Four of these hang the left legs and their folding braces under a grooming table's 18 mm plywood top, so 80,000 are needed a year. Each holds one pivot, a rivet with a 6 mm shoulder, whose axis is parallel to the board and 44 mm below its underside. The moving part runs against the bracket's upright face on a 1.5 mm nylon washer, 18 mm across, and needs that side free. At a leg hinge, the rivet can push straight up with 785 N, the weight of a heavy dog. At a brace it can pull with 170 N, at 49° below the horizontal. The place is damp, and the board must not be pierced through; it has pilot holes, 14 mm deep, for 4.8 x 16 mm tapping screws.

A pressed steel angle does both jobs: an ear for the pivot and a flange under the board. At 80,000 a year a progressive die pays, so it is one blank of 3 mm DC01 sheet with one bend, powder coated.

The hinge load bears on the 6 mm rivet with 785 / (6 x 3) = 44 MPa, which is low. The brace's pull matters more, because it tries to peel the flange off. Its vertical part is 130 N, acting 3 mm in front of the ear's face, and the flange pivots on its far edge, 30 mm behind that face. With the screw holes 14 mm from the face, the three screws share 130 x 33 / 16 = 270 N; at 22 mm they would share twice that.

The flange and ear are 64 mm wide, so that the outer screws, 48 mm apart, resist the brace's horizontal pull. The ear runs 10 mm past the pivot and its corners are cut back by 15 mm. The pivot hole is 6.4 mm, which leaves running play after coating.

The part in CadQuery (millimetres):

```python
"""Tall bracket."""

import cadquery as cq

BRACKET_HOLE = 6
TALL_EAR = 44
STRIP_T = 3
BEND_R = 2
EAR_W, EAR_END, EAR_CHAMFER = 64, 10, 15
FLANGE_W, FLANGE_HOLES = 30, [(x, 14) for x in (-24, 0, 24)]  # close to the ear, whose pull then has little lever on the screws
PIVOT_HOLE = 6.4
ear = TALL_EAR

angle = (
    cq.Workplane("YZ")
    .polyline([
        (0, 0),
        (0, -ear - EAR_END),
        (STRIP_T, -ear - EAR_END),
        (STRIP_T, -STRIP_T),
        (FLANGE_W, -STRIP_T),
        (FLANGE_W, 0),
    ])
    .close()
    .extrude(EAR_W / 2, both=True)
)
angle = (
    angle.edges("|X")
    .edges(cq.selectors.NearestToPointSelector((0, 0, 0)))
    .fillet(BEND_R + STRIP_T)
)
angle = (
    angle.edges("|X")
    .edges(cq.selectors.NearestToPointSelector((0, STRIP_T, -STRIP_T)))
    .fillet(BEND_R)
)
angle = angle.edges("|Y").edges("<Z").chamfer(EAR_CHAMFER)
angle = (
    angle.copyWorkplane(cq.Workplane("XY"))
    .pushPoints(FLANGE_HOLES)
    .hole(BRACKET_HOLE)
)
angle = (
    angle.copyWorkplane(cq.Workplane("XZ"))
    .pushPoints([(0, -ear)])
    .hole(PIVOT_HOLE)
)

result = angle
```
